Needed: a clear window for the lamp under each arm of a camera quadcopter, 120,000 a year.

Take the seat inside the arm as z = 0, up being into the arm, and the window's centre as the origin. The window is 23.3 x 13.3 mm and widens slightly downward. The arm's outer face is at z −2.4 at the window's middle and about 1 mm lower at its inner end. The lens goes in from above.

A lamp board, 41 mm long and 11 mm wide, is then screwed down over it with its underside at z 5.1. Two white LEDs shine down from its middle. The board's screw bosses stand 17.5 mm either side of the centre and leave 30.7 mm between them.

The pilot should see an even patch of light, not two points, and see it from the side as well. The lens must not rattle or fall out, and it meets sun, grass and the odd knock.

Polycarbonate is clear and takes knocks, and an injection mould can form the optical pattern with the part. Plain grades yellow in the sun, so it must be a UV-stabilised one.

The body is 23 x 13 mm, 0.15 mm clear of the window on each side. Its face lies at z −3.6, so it stands 1.2 mm proud of the arm at its middle, less at the inner end, and shows from the side. A flange 1.2 mm thick and 25.4 x 15.4 mm overall rests on the seat and stops the lens falling through. It fits between the board's bosses.

Two ribs rise from the flange to z 5.3, 0.2 mm higher than the underside of the lamp board on its bosses. Screwing the board on traps the lens, so it needs no glue or screws of its own. Ribs that ended exactly at the board, at z 5.1, wouldn't press on it: lens and bosses may each be off by some 0.05 mm, and a lens left 0.1 mm loose rattles. With the 0.2 mm, at least 0.1 mm of press remains, so the board bends slightly and holds the lens down.

The inside is hollowed to leave 1.2 mm walls and a 1.5 mm face, which cool evenly. V-grooves, 0.35 mm deep on a 2.3 mm grid, cross the outer face and turn some of the light aside, but alone they don't give the even patch that the pilot should see. Each is 0.7 mm wide, which leaves clear flats 1.6 mm square, about half of the face, and through these, in a clear grade, the two LEDs would show as bright points.

So the lens is moulded in a light-diffusing grade of polycarbonate, UV-stabilised too, which scatters the light throughout the 1.5 mm face. The inside of the face lies 7.2 mm below the board, some 6 mm below the LEDs. Ordinary white LEDs shine about 60° to each side, so each lights some 10 mm of the face all round, and the face scatters the light of both into one patch. Such a grade is milky, not clear as the window was asked to be, so the buyer must agree to it before the lens is made. A white diffusing film inside a clear lens would look just as milky, and would be one more piece to buy and stick in.

The model, in FreeCAD, shows the lens's shape, and it names no material.

```python
"""Arm lens. Heights here count from the seam between the arm's two shells: the seat is at z -13.6."""

import math
import FreeCAD as App
import Part
from FreeCAD import Vector

LAMP_BOARD_Z = -8.5
LENS_L = 23
LENS_W = 13
LENS_FACE = -17.2
LENS_SEAT = -13.6
LENS_WALL = 1.2
LENS_GRID = 2.3
RIB_PRESS = 0.2  # the ribs bend the lamp board by this much, and it holds the lens down


def lean(height, angle):
    return abs(height) * math.tan(math.radians(angle))


def block(length, width, z0, z1, draft=1.0):
    """A rib, pad or window, length x width at z0, that narrows toward z1."""
    profiles = []
    for z, less in ((z0, 0), (z1, lean(z1 - z0, draft))):
        x = length / 2 - less
        y = width / 2 - less
        profiles.append(Part.makePolygon([
            Vector(-x, -y, z), Vector(x, -y, z), Vector(x, y, z), Vector(-x, y, z), Vector(-x, -y, z),
        ]))
    return Part.makeLoft(profiles, True, True)


def make_arm_lens():
    flange_top = LENS_SEAT + LENS_WALL
    lens = block(LENS_L, LENS_W, LENS_SEAT, LENS_FACE, 2)
    lens = lens.fuse(block(LENS_L + 2.4, LENS_W + 2.4, LENS_SEAT, flange_top, 0))
    lens = lens.cut(block(LENS_L - 2 * LENS_WALL, LENS_W - 2 * LENS_WALL, flange_top, LENS_FACE + 1.5, 2))

    # the lamp board bears on these
    rib = block(1.3, 8, flange_top, LAMP_BOARD_Z + RIB_PRESS)
    lens = lens.fuse([rib.translated(Vector(x, 0, 0)) for x in (LENS_L / 2, -LENS_L / 2)]).removeSplitter()

    # grid of grooves that helps to spread the light; the diffusing grade of the lens evens it
    groove = Part.makeBox(0.5, LENS_W + 1, 0.5, Vector(-0.25, -(LENS_W + 1) / 2, -0.25))
    groove.rotate(Vector(0, 0, 0), Vector(0, 1, 0), 45)
    lens = lens.cut([groove.translated(Vector((i - 4) * LENS_GRID, 0, LENS_FACE)) for i in range(9)])

    groove = Part.makeBox(LENS_L + 1, 0.5, 0.5, Vector(-(LENS_L + 1) / 2, -0.25, -0.25))
    groove.rotate(Vector(0, 0, 0), Vector(1, 0, 0), 45)
    lens = lens.cut([groove.translated(Vector(0, (i - 1.5) * LENS_GRID, LENS_FACE)) for i in range(4)])
    return lens


result = make_arm_lens()
Part.show(result)
```
